Two of these carry a stove's door, so 4,000 are needed a year. Measure from the vertical hinge axis and the level face where the door's own knuckle rests on this part. An 8 mm grooved pin is pressed in and stands 20 mm up. The stove's face is 16 mm behind the axis, turned 1.5 degrees so that it comes forward inboard, and usually has a 1 mm shim on it; its M5 threads are 14 mm inboard, 7 and 21 mm down. The door's pocket leaves 8.5 mm in front of the axis. With the door open 180 degrees, its edge lies behind the axis from 8.5 mm back and reaches 7 mm inboard. Each hinge carries about 55 N down and 100 N sideways. A push on the open door pulls the pin outward, parallel to the face, with 1.6 kN.

The 1.6 kN pull from the open door settles this part. The door's edge comes round behind the pin, so the knuckle can join its leaf only through a thin neck. I stop the neck 7.5 mm behind the axis, 1 mm clear of the door. It is 4.5 mm thick and 28 mm tall, and pull and bending together load it to about 165 MPa. That is too near the strength of grey iron, so the block is cast steel.

Investment casting gives the cranked shape; bore and screw holes are then drilled, and the bore reamed to 8 mm for the pin. The knuckle is 14 mm across, which leaves 1.5 mm in the door's pocket.

The leaf is 12 mm thick and starts 8 mm inboard, 1 mm past the door's edge. Its two M5 holes are countersunk so that no heads stand in the gap behind the door. Its back is turned 1.5 degrees to lie flat on the shim.

CAD program (CadQuery, mm):

```python
"""Body hinge block."""

from math import cos, radians, sin, tan
import cadquery as cq

DRAFT = 1.5
SLOPE = tan(radians(DRAFT))
CLEAR = {4: 4.5, 5: 5.5, 6: 6.6, 8: 9}
SINK = {5: 11.2, 6: 13.4}  # heads to ISO 10642
FACE_Y = 210
DOOR_HALF = 298
SEAM = 26
HINGE_X = 290
HINGE_Y = 225.5
KNUCKLE_R, BLOCK_L, LEAF_L, LEAF_T = 7, 28, 21.5, 12
NECK, LEAF_FLAT, EDGE_ROOM = 7.5, 7, 1  # from the pin; the door's edge swings round behind the neck, and the body's leaf stands back from it
PIN_D = 8
SHIM = 1  # under the hinges; 0 to 2 are fitted, to set the squeeze of the door's sealing rope
LEAF_SCREWS = [(14, 7), (14, 21)]  # from the pin, along the block


def flange(x):
    """How far the stove's face lies in front of the stove's middle, at x to the side of it: the face is plumb, and falls back outward by the draft."""
    return FACE_Y - (x - DOOR_HALF + SEAM) * SLOPE


SEAT_Y = HINGE_Y - flange(HINGE_X) - SHIM
BODY_BLOCK = cq.Plane(
    origin=(0, SEAT_Y, 0),
    xDir=(cos(radians(DRAFT)), -sin(radians(DRAFT)), 0),
    normal=(0, 0, 1),
)


def oblong(x0, x1, y0, y1, r):
    """A bar along the block with rounded corners, laid out from the seat."""
    return (
        cq.Workplane(BODY_BLOCK)
        .moveTo((x0 + x1) / 2, (y0 + y1) / 2)
        .rect(x1 - x0, y1 - y0)
        .extrude(-BLOCK_L)
        .edges("|Z")
        .fillet(r)
    )


def block_casting():
    flat = LEAF_FLAT + EDGE_ROOM
    return (
        cq.Workplane("XY")
        .circle(KNUCKLE_R)
        .extrude(-BLOCK_L)
        .union(oblong(0.5, flat + 3, -LEAF_T, NECK - SEAT_Y, 1))
        .union(oblong(flat, LEAF_L, -LEAF_T, 0, 1))
    )


def hinge_block(d):
    # the screws' heads lie in the leaf's outer face
    heads = cq.Plane(
        origin=BODY_BLOCK.toWorldCoords((0, -LEAF_T, 0)),
        xDir=BODY_BLOCK.xDir,
        normal=BODY_BLOCK.yDir * -1,
    )
    return (
        block_casting()
        .faces(">Z")
        .workplane(origin=(0, 0, 0))
        .hole(d)
        .copyWorkplane(cq.Workplane(heads))
        .pushPoints([(u, -w) for u, w in LEAF_SCREWS])
        .cskHole(CLEAR[5], SINK[5], 90)
    )


result = hinge_block(PIN_D)
```
